A Peltier element holds a flow cell's block at temperature; its outer face needs a heat sink. The element is 23 x 23 mm, stands upright and takes up to 0.9 A at 7 V, so about 6 W plus the heat it pumps must go into room air.

Take the middle of the element's outer face as datum. Two M3 screws, 17.5 mm to either side at mid height, pull the sink against the element and into the block behind. They must not carry heat back, so they have nylon washers 7 mm across. A 40 x 40 x 10 mm fan with M3 holes on a 32 mm square sits on the sink and blows at it. Beyond the fan is a vented wall, 24 mm from the datum. A 3 x 10 mm temperature probe must sit in the metal.

Optics lie to one side of the sink; warm air should leave up and down, not toward them. 40 a year.

About 6 W and a small fan call for surface, not bulk. The sink is 45 wide, 56 high and 10 thick: a 3 mm base with 7 mm fins. With the fan that makes 20 of the 24 mm to the wall, which leaves the fan an air gap.

Ten upright channels, 1.6 wide at 2.6 pitch, leave fins of 1 mm. Their walls and floors give 10 x 15.6 x 56 = 8700 mm². The sink's solid sides close them off, so the fan's air enters from the front, runs along them and leaves at top and bottom, past the optics.

The channels take the middle 25 mm. The solid 10 mm at each side holds the fan's four M3 threads and the two clamping screws, whose heads and washers lie in recesses 7.5 across and 4 deep, below the fan. The probe's hole enters one side from an end, 8 mm deep.

It is milled from 6061: at 40 a year a slitting cutter does the channels, without an extrusion die.

The model, in build123d:

```python
"""Heat sink. All the fan's air goes through its channels, and leaves upward and downward, past the optics.
Drawn lying on its back: the origin is the middle of the element's outer face, z points to the fan, and y points down once it is fitted."""

from build123d import *

COOLER_SCREW_Y = 17.5
SINK_SIZE, SINK_BASE, SINK_FIN, SINK_GAP, SINK_PITCH, SINK_GAPS, SINK_SUNK = (45, 56), 3, 7, 1.6, 2.6, 10, (7.5, 4)
PROBE_SIZE = (3, 10)
CLEAR = {2.5: 2.9, 3: 3.4, 4: 4.5}
SLIP = 0.1
SMALL_FAN = (40, 10, 32, 3.5, 5, 37.4, 21, 2)
Y = Vector(0, 1, 0)
Z = Vector(0, 0, 1)
CUT = Mode.SUBTRACT
STANDING = (Align.CENTER, Align.CENTER, Align.MIN)


def facing(at, way, x_dir=None):
    """A place whose z axis points along way."""
    return Plane(origin=at, x_dir=x_dir, z_dir=way).location


def posts(places, way, d, length, mode=Mode.ADD):
    """Cylinders that start at places and run along way."""
    with Locations(*[facing(at, way) for at in places]):
        return Cylinder(d / 2, length, align=STANDING, mode=mode)


def holes(places, way, d, depth, lead_in=0):
    """Holes that start at places and run along way, with a chamfer at the mouth."""
    posts(places, way, d, depth, CUT)
    if lead_in:
        with Locations(*[facing(at, way) for at in places]):
            Cone(d / 2 + lead_in, d / 2, lead_in, align=STANDING, mode=CUT)


def level(points, z):
    return [(x, y, z) for x, y in points]


def pattern(middle, half):
    """Four points round a middle."""
    return [(middle[0] + u * half[0], middle[1] + v * half[1]) for u in (-1, 1) for v in (-1, 1)]


SINK_H = SINK_BASE + SINK_FIN
SINK_FAN_SCREWS = pattern((0, 0), [SMALL_FAN[2] / 2] * 2)
SINK_PROBE = (COOLER_SCREW_Y, SINK_SIZE[1] / 2, SINK_H / 2)

screws = [(side * COOLER_SCREW_Y, 0, SINK_H) for side in (-1, 1)]
with BuildPart() as sink:
    Box(*SINK_SIZE, SINK_H, align=STANDING)
    with BuildSketch(Plane.XY.offset(SINK_BASE)):
        with GridLocations(SINK_PITCH, 0, SINK_GAPS, 1):
            Rectangle(SINK_GAP, SINK_SIZE[1])
    extrude(amount=SINK_FIN, mode=CUT)
    holes(screws, -Z, CLEAR[3], SINK_H)
    holes(screws, -Z, *SINK_SUNK)
    holes(level(SINK_FAN_SCREWS, 0), Z, 3, SINK_H)  # M3
    holes([SINK_PROBE], -Y, PROBE_SIZE[0] + SLIP, PROBE_SIZE[1] - 2)

result = sink.part
```
